This plate is the base of the carriage that carries a survey reflector along a boom. Yearly need: 20.

Work from the plate's centre, X along the boom. Below are four slide bearings with M6 threads at (±43.5, ±30), each 29 mm long and reaching out to x = ±50. A belt clamp hangs under the middle with M3 threads at (±15, 0). It must be screwed on from above, once the belt is in it.

On top lies a frame held by the same four M6 screws. Inside the frame a 36 mm square plate is shifted by hand over the centre, sliding on your top face. The reflector's 5/8 inch stud may come through that plate by up to 6 mm. Side cheeks stand against the carriage at y = ±36.5.

The reflector weighs 1 kg, and the belt pulls with up to 40 N.

The loads are small, so this plate is mainly a flat, true base. I mill it from 6061 aluminium, 100 x 73 x 6 mm: as long as the outer ends of the bearings and as wide as the cheeks allow.

Four 6.6 mm holes let the M6 screws clamp frame, plate and bearings in one stack. The two clamp screws lie under the sliding square plate, so they are countersunk and nothing stands above the top face.

A 19 mm hole in the middle takes the stud's end. The stud is 15.9 mm thick, so it can still shift about 1.5 mm each way during adjustment. The 6 mm thickness takes the stud's whole projection before it could touch the belt clamp. Between this hole and the countersinks 2 mm of metal remains, enough for 40 N of belt pull.

CAD program (CadQuery, mm):

```python
"""Carriage plate."""

import cadquery as cq

CLEAR = {2.5: 2.7, 3: 3.4, 4: 4.5, 5: 5.5, 6: 6.6}
SUNK_HEAD = {3: (6.72, 2), 4: (8.96, 2.5), 5: (11.2, 3)}  # ISO 10642: head, key
CARRIAGE = (100, 73, 6)
CARRIAGE_HOLES = [(a * 43.5, b * 30) for a in (-1, 1) for b in (-1, 1)]
CLAMP_SCREWS = [(-15, 0), (15, 0)]
TARGET_STUD_ROOM = 19


def carriage_blank():
    return cq.Workplane("XY").box(*CARRIAGE, centered=(True, True, False)).edges("|Z").fillet(1)


def make_carriage_plate():
    return (
        carriage_blank()
        .faces(">Z")
        .workplane(origin=(0, 0, 0))
        .pushPoints(CARRIAGE_HOLES)
        .hole(CLEAR[6])
        .faces(">Z")
        .workplane(origin=(0, 0, 0))
        .pushPoints(CLAMP_SCREWS)
        .cskHole(CLEAR[3], SUNK_HEAD[3][0], 90)
        .faces(">Z")
        .workplane(origin=(0, 0, 0))
        .hole(TARGET_STUD_ROOM)  # clears the stud of the reflector's adapter
    )


result = make_carriage_plate()
```
